The syringe holder of a dispensing head sits beside its vertical carriage, not in front of it, and something must bridge the two. From the centre of the carriage face, x up and y left, the carriage has two raised strips at y 21 to 30 and -21 to -30, with M4 threads at x -30 and 32 on y ±25.5 and 4 mm dowels at (0, ±25.5). The holder is 56 mm wide, lies against the front, and brings M4 screws at x 9 and 65 on y -38.5 and -83.5. A small valve also mounts in front, with M3 screws at (-3, -13) and (33, -13). The payload of 3 kg hangs at y -61, about 46 mm ahead of the carriage, and is accelerated at 10 m/s². Needed: 120 a year.

All the interfaces lie in parallel planes, so the bridge is a flat plate: 8 mm 6061-T6, milled from both faces, tumbled and anodised.

Its main field, 63 mm wide, spans both carriage strips and the valve. An ear from x 0 to 73 extends to y -89 and carries the holder's four threads, with at least 5.5 mm from hole centre to edge. The neck between them is 40 mm wide, with 6 mm radii in its inner corners. Lifting 3 kg at 10 m/s² loads it with 3 x 19.8 = 59 N, some 42 mm ahead of its mid-plane. That twists it with 2.5 Nm, or about 3 MPa, so the plate is sized for threads and stiffness.

The M4 and M3 threads run right through 8 mm of metal. Two dowels locate the plate in a reamed hole and a slot, both 5 mm deep from the back, so the needle returns to its place after the plate has been off. The main field also extends down to x -100.

CAD program (CadQuery, mm):

```python
"""Tool plate."""

import math

import cadquery as cq

SIDES = (1, -1)
Z_EDGE = 30
TOOL_T, TOOL_SCREWS, TOOL_DOWELS = 8, [(x, y) for x in (-30, 32) for y in (-25.5, 25.5)], [(0, -25.5), (0, 25.5)]
SYRINGE_Y = -61
SYRINGE_PLATE_W = 56
SYRINGE_PLATE_X = (-170, 73)
SYRINGE_SCREWS = [(x, SYRINGE_Y + y) for x in (9, 65) for y in (-22.5, 22.5)]
VALVE_AT = (15, -13)
VALVE_PITCH = 36
CLEAR = {3: 3.4, 4: 4.5, 5: 5.5, 6: 6.6, 12: 13.5, 16: 18}
DOWEL_SLOT = 1


def prism(height, corners):
    """Extrudes an outline through corners (x, y, radius)."""
    body = cq.Workplane("XY").polyline([c[:2] for c in corners]).close().extrude(height)
    for x, y, radius in corners:
        body = body.edges(cq.selectors.NearestToPointSelector((x, y, height / 2))).fillet(radius)
    return body


def holes(body, points, d, depth):
    return body.cut(cq.Workplane("XY").pushPoints(points).circle(d / 2).extrude(depth))


def reamed(body, points, d, depth):
    """Blind H7 dowel holes, drilled a little deeper; each dowel lies shut in between two."""
    body = holes(body, points, d, depth)
    return holes(body, points, d - 0.2, depth + 1)


def hole_and_slot(body, points, d, depth):
    """Goes over a pair of dowels: the hole locates, and the slot, which points at it, clocks the piece whatever their distance."""
    first, second = points
    angle = math.degrees(math.atan2(second[1] - first[1], second[0] - first[0]))
    slot = cq.Workplane("XY").pushPoints([second]).slot2D(DOWEL_SLOT + d, d, angle).extrude(depth)
    return reamed(body, [first], d, depth).cut(slot)


def tool_outline():
    near, far = SYRINGE_Y + SYRINGE_PLATE_W / 2, SYRINGE_Y - SYRINGE_PLATE_W / 2
    return [(-100, Z_EDGE, 2), (-100, near, 2), (0, near, 6), (0, far, 2), (SYRINGE_PLATE_X[1], far, 2), (SYRINGE_PLATE_X[1], near, 2), (40, near, 6), (40, Z_EDGE, 2)]


part = prism(TOOL_T, tool_outline())
part = holes(part, TOOL_SCREWS, CLEAR[4], TOOL_T)
part = hole_and_slot(part, TOOL_DOWELS, 4, 5)
part = holes(part, SYRINGE_SCREWS, 4, TOOL_T)
part = holes(part, [(VALVE_AT[0] + s * VALVE_PITCH / 2, VALVE_AT[1]) for s in SIDES], 3, TOOL_T)

result = part
```
